This part carries a delivery vehicle's battery from below and is lowered with it. It also holds the lower edges of the side trim.

Datum: the vehicle's middle; y to the tail; z up from the cradle tubes' undersides, 125 mm above the road.
- Tubes across at y -316 and 196, with M8 nuts at x 0 and ±400 whose heads stand 1 mm down.
- Battery: 60 kg, 760 x 460 mm, centred at y -60, with M8 lugs at x ±395, 180 mm before and behind its centre.
- Trim fixings on planes x ±467, all with 4.8 mm tapping screws: skirts at y ±150, z 40, screwed into this part from outside; wheel-arch feet at y ±336, z 51, screwed through it from inside.
- Behind y 220, suspension moves between x ±400. Rear tyres begin at y 389.
- At least 100 mm above the road, screw heads included.
- Bumps of 2.5 g; spray.
- 200 a year.

Battery and trim ask for a floor with two upright sides, so one sheet with two bends does both. I laser-cut it from 3.04 mm 5052-H32, which bends well and resists spray.

The floor screws up against the tubes' nuts at six points and takes the battery's four lugs, all through 9 mm holes. If it carried the battery evenly without help, 1.47 kN x 512 mm / 8 = 94 N m would give 65 MPa. The 64 mm sides stiffen it further.

The sides' outer faces lie at x ±467, where the trim is screwed on. The floor ends at y 216, but the sides run on to y 345 as angles 47 mm wide, which carry the rear arch feet and leave the suspension free. Corners of 25 mm radius ease the change. The underside is 121 mm above the road, which leaves room for screw heads.

The model, in CadQuery:

```python
"""Battery tray. Behind the cradle its sides run on as angles, to the feet of the rear arch panels.
Here z counts from the road, 125 mm below the undersides of the cradle tubes."""

import cadquery as cq


def corners_of(u, v):
    return [(u, v), (-u, v), (-u, -v), (u, -v)]


AXLE_Y = 625
SKIRT_IN = 467
ARCH_R = 275
ARCH_HALF = 303
ARCH_FOOT_Y = (ARCH_R + ARCH_HALF) / 2
ARCH_FOOT_Z = 176
ARCH_EAR_W = 18
SKIRT_SCREWS = [(270, 490), (-270, 490), (150, 165), (-150, 165)]
LOW_Z = 125
CRADLE_Y = (-316, 196)
CRADLE_MID = sum(CRADLE_Y) / 2
TRAY_T, TRAY_SCREW_X = 3.04, (-400, 0, 400)
TRAY_BACK, TRAY_RIM = CRADLE_Y[1] + 20, 185
EAR_X = 420
BATTERY_SCREWS = corners_of(395, 180)

TRAY_SCREWS = [(x, y) for y in CRADLE_Y for x in TRAY_SCREW_X]
TRAY_Z = LOW_Z - 1 - TRAY_T
TRAY_EAR_Y = AXLE_Y - ARCH_FOOT_Y
TRAY_HALF = TRAY_EAR_Y + ARCH_EAR_W / 2


def trough(half_width, z, length, radius):
    """A block from z up to the rim, with its two lower long edges rounded."""
    return (
        cq.Workplane("XY", origin=(0, 0, z))
        .box(2 * half_width, length, TRAY_RIM - z, centered=(True, True, False))
        .edges("|Y and <Z")
        .fillet(radius)
    )


def tray_notch():
    length = TRAY_HALF + 30 - TRAY_BACK
    return (
        cq.Workplane("XY", origin=(0, TRAY_BACK + length / 2, TRAY_Z))
        .rect(2 * EAR_X, length)
        .extrude(TRAY_T)
        .edges("|Z")
        .fillet(25)
    )


def floor_holes(points, diameter):
    return (
        cq.Workplane("XY", origin=(0, 0, TRAY_Z))
        .pushPoints(points)
        .circle(diameter / 2)
        .extrude(TRAY_T)
    )


def side_holes(points, diameter):
    """Holes at (y, z) through both sides."""
    return (
        cq.Workplane("YZ", origin=(-SKIRT_IN, 0, 0))
        .pushPoints(points)
        .circle(diameter / 2)
        .extrude(2 * SKIRT_IN)
    )


tray = (
    trough(SKIRT_IN, TRAY_Z, 2 * TRAY_HALF, 2 * TRAY_T)
    .cut(trough(SKIRT_IN - TRAY_T, TRAY_Z + TRAY_T, 2 * TRAY_HALF, TRAY_T))
    .cut(tray_notch())
    .cut(side_holes([(TRAY_EAR_Y, ARCH_FOOT_Z), (-TRAY_EAR_Y, ARCH_FOOT_Z)], 5.5))
    .cut(floor_holes(TRAY_SCREWS + [(x, CRADLE_MID + y) for x, y in BATTERY_SCREWS], 9))
    .cut(side_holes(SKIRT_SCREWS[2:], 3.9))
)

result = tray
```
